A small lid hides the sweeper's charging socket and key switches, and is opened every day. It folds down by 90°.

It closes an opening of 172 × 126 mm with 15 mm corners in a 5 mm thick ABS panel, and lies flush with it. From the opening's lower edge, the hinge axis is 18 mm up and 12.5 mm behind the outer face; two hinges sit 49 mm either side of the middle, their leaves bonded to the lid's back. Fixed lugs there have their undersides 0.4 mm below the axis and should stop the open lid.

Behind it, the tallest switch comes to 13 mm from the outer face. The catch, of the push-to-open kind, ends 8 mm from it and pulls on a 3 mm steel disc on the lid. Sun, rain, hose. 100 a year. It shows, and must match the painted panel around it.

The lid has to match the panel around it, so it is painted ABS too. At 100 a year it is vacuum formed, which needs only a cheap form.

The wall is 5 mm. With the 3 mm disc behind it, that reaches the catch's face at 8 mm, and it leaves 8 mm over the tallest switch.

At its face the lid measures about 166 × 120 mm, which leaves 3 mm of air all round. Its sides widen by 3° toward the back, for release from the form. The 8 mm round edge keeps the foot within 16.6 mm of the hinge axis as it turns, inside the 18 mm available.

The rim is 12 mm deep for a reason: its end lies 0.5 mm outside the hinge axis. With the lid open at 90°, it comes to rest under the lugs and becomes the stop.

CAD program (CadQuery, mm):

```python
"""Flap. x runs rearward, y up from the floor, z out of the outer face at z = 0; the opening's lower edge lies at y = 743, its middle at x = -119."""

import math
import cadquery as cq

WALL = 5  # formed ABS
SEAM = 3  # gap between panels
TRAY_DEPTH, TRAY_EDGE, TRAY_DRAFT = 12, 8, 3
FLAP = (-204, -34, 744, 868)
CORNER = 14


def tray(inset):
    """A panel's body under z = 0."""
    x0, x1, y0, y1 = FLAP
    gap = SEAM + 2 * inset / math.cos(math.radians(TRAY_DRAFT))
    return (
        cq.Workplane("XY", origin=((x0 + x1) / 2, (y0 + y1) / 2, -TRAY_DEPTH))
        .rect(x1 - x0 - gap, y1 - y0 - gap)
        .extrude(TRAY_DEPTH - inset, taper=TRAY_DRAFT)
        .edges("not(<Z or >Z)")
        .fillet(CORNER - inset)
        .faces(">Z")
        .edges()
        .fillet(TRAY_EDGE - inset)
    )


result = tray(0).cut(tray(WALL))
```
